- Two of these, one on each side, hold up the connection panel on top of a robot's forearm. One of them also carries a circuit board.
- Datum for each: the outer, lower edge, at the middle of its width. x along the arm, y inward, z up.
- Below: two bosses with M4 threads at x ±11, y 12.5, tops at z = 0.
- Above: the panel's downturned lip, its outer face at y = 2, with M4 nuts at x ±11, z = 138. Frame and panel may differ in height by half a millimetre.
- Board: 44 x 68 mm, upright, on four pressed-in standoffs, 4.2 mm, at x ±15, z 50 and 108.
- Room: x ±26, z up to 150; the outer cover is 3 mm away at the top.
- Swinging leads pull the panel sideways with about 25 N.
- 6,000 a year.

One part serves both sides if it is symmetrical about its middle, so both carry the board's holes though only one uses them.

It is an angle of 2 mm steel DC01, 40 mm wide, with a foot of 21 mm and an upright of 145 mm. A laser cuts the blank, and a single bend of 2 mm inside radius forms it. Two millimetres is also what lies between the datum and the panel's lip.

Half the 25 N at 138 mm height bends the upright's root: 12.5 x 138 / (40 x 2² / 6) = 65 MPa, about half of what this soft steel bears, even if the panel gave no help.

The foot's holes are 4.5 mm and set the bracket's place. Those for the lip are 5.5 mm, so the panel can shift by 0.75 mm up or down before its screws are tightened. Only flat screw heads fit under the cover there.

After tumbling the part is zinc plated.

The part in CadQuery (millimetres):

```python
"""Panel bracket. The outer corner of its foot lies on the x axis."""

import cadquery as cq

CLEAR = {3: 3.4, 4: 4.5, 5: 5.5, 8: 9}


def both_sides(*places):
    return [(x, side * y) for x, y in places for side in (1, -1)]


def shifted(places, centre):
    return [(centre[0] + x, centre[1] + y) for x, y in places]


SHEET_T, BEND_R = 2, 2
BRAKE_BOARD_HOLES = both_sides((-15, 29), (15, 29))
STANDOFF_D = 4.2
BRACKET_W = 40
BRACKET_Z = 269
BRACKET_TOP = 414
BRACKET_FOOT = 21
BRACKET_PITCH, BRACKET_FOOT_HOLE, BRACKET_SCREW_Z, BRAKE_BOARD_Z = 22, 12.5, 407, 348

BRACKET_HOLES_X = (-BRACKET_PITCH / 2, BRACKET_PITCH / 2)


def angle(a, b, width):
    """A bent strip across x: its outer corner at the origin, legs a along +y and b along +z."""
    return (
        cq.Workplane("YZ")
        .polyline([(0, 0), (a, 0), (a, SHEET_T), (SHEET_T, SHEET_T), (SHEET_T, b), (0, b)])
        .close()
        .extrude(width / 2, both=True)
        .edges(cq.selectors.NearestToPointSelector((0, SHEET_T, SHEET_T)))
        .fillet(BEND_R)
        .edges(cq.selectors.NearestToPointSelector((0, 0, 0)))
        .fillet(BEND_R + SHEET_T)
    )


foot_holes = (
    cq.Workplane("XY")
    .pushPoints([(x, BRACKET_FOOT_HOLE) for x in BRACKET_HOLES_X])
    .circle(CLEAR[4] / 2)
    .extrude(SHEET_T)
)
screw_holes = (
    cq.Workplane("XZ")
    .pushPoints([(x, BRACKET_SCREW_Z - BRACKET_Z) for x in BRACKET_HOLES_X])
    .circle(CLEAR[5] / 2)
    .extrude(-SHEET_T)
)
board_holes = (
    cq.Workplane("XZ")
    .pushPoints(shifted(BRAKE_BOARD_HOLES, (0, BRAKE_BOARD_Z - BRACKET_Z)))
    .circle(STANDOFF_D / 2)
    .extrude(-SHEET_T)
)

bracket = (
    angle(BRACKET_FOOT, BRACKET_TOP - BRACKET_Z, BRACKET_W)
    .cut(foot_holes)
    .cut(screw_holes)
    .cut(board_holes)
)

result = bracket
```
